In a fire water monitor this pipe takes the water from the tilting joint and turns it a quarter turn into the nozzle. Counting from the point where tilt axis and jet line cross at right angles, it ends in two weld sockets of 60.8 mm bore, each taking 4 mm of straight tube: one bottoms 81 mm out along the tilt axis, the other 187 mm out along the jet line. It carries 25 L/s outdoors, is tested at 1.6 MPa and takes 1,200 N of recoil back along the jet; 300 a year are needed, and hands and eyes meet its outside.

The sockets call for a tube of 60 mm, and I take 304 stainless with a 3.2 mm wall.

One mandrel bend does the job with no weld in the turn. The radius is 76 mm: of the 81 mm on the tilt side that leaves 5 mm straight, and the socket needs 4. Any radius above 77 mm would put curved tube into the socket, where it does not fit. The other leg is 187 − 76 = 111 mm straight. At 1.27 times the tube's diameter the bend is tight, so the mandrel has to keep it round. A leg of 5 mm is too short to hold in the bender: it is bent long and cut back, and both ends are then sized round to enter their sockets.

Strength is ample. Hoop stress is 1.6 × 26.8 / 3.2 = 13 MPa, and 18 MPa if the outer wall thins by a quarter. Recoil bends the tilt end with 1,200 N × 81 mm = 97 N m, another 13 MPa. The outside is polished once the sockets are welded on.

The model, in build123d:

```python
"""Outlet elbow. The origin is the middle of its tilt end; the tilt axis runs up z, and the jet line leaves it at z = 81 toward +x."""

import math
from build123d import *

TUBE_D, BEND_R = 60, 76
TUBE_WALL = 3.2
WATERWAY = TUBE_D - 2 * TUBE_WALL
SOCKET_L = 4
LEVEL_Z = 304  # height, above the monitor's foot, of the level pipe that leads to the tilting joint
LOOP_SLANT = 30
TILT_Z = LEVEL_Z - 2 * BEND_R * math.sin(math.radians(LOOP_SLANT))
TILT_Y = -79  # outlet face of the tilt swivel
NOZZLE_Z = 427  # seat of the nozzle on the outlet adapter
SPIGOT_SOCKET = 2
ADAPTER_T = 13
ADAPTER_HUB_L = 3
ADAPTER_LOW = -ADAPTER_T - ADAPTER_HUB_L
ADAPTER_SOCKET = ADAPTER_LOW + SOCKET_L
OUTLET_BEND = (SPIGOT_SOCKET - TILT_Y - BEND_R, 90, NOZZLE_Z + ADAPTER_SOCKET - TILT_Z - BEND_R)


def bent_tube(first, angle, last):
    with BuildPart() as tube:
        with BuildLine(Plane.XZ):
            lead_in = Line((0, 0), (0, first))
            bend = CenterArc((BEND_R, first), BEND_R, 180, -angle)
            Line(bend @ 1, bend @ 1 + (bend % 1) * last)
        with BuildSketch():
            Circle(TUBE_D / 2)
            Circle(WATERWAY / 2, mode=Mode.SUBTRACT)
        sweep()
    return tube.part


result = bent_tube(*OUTLET_BEND)
```
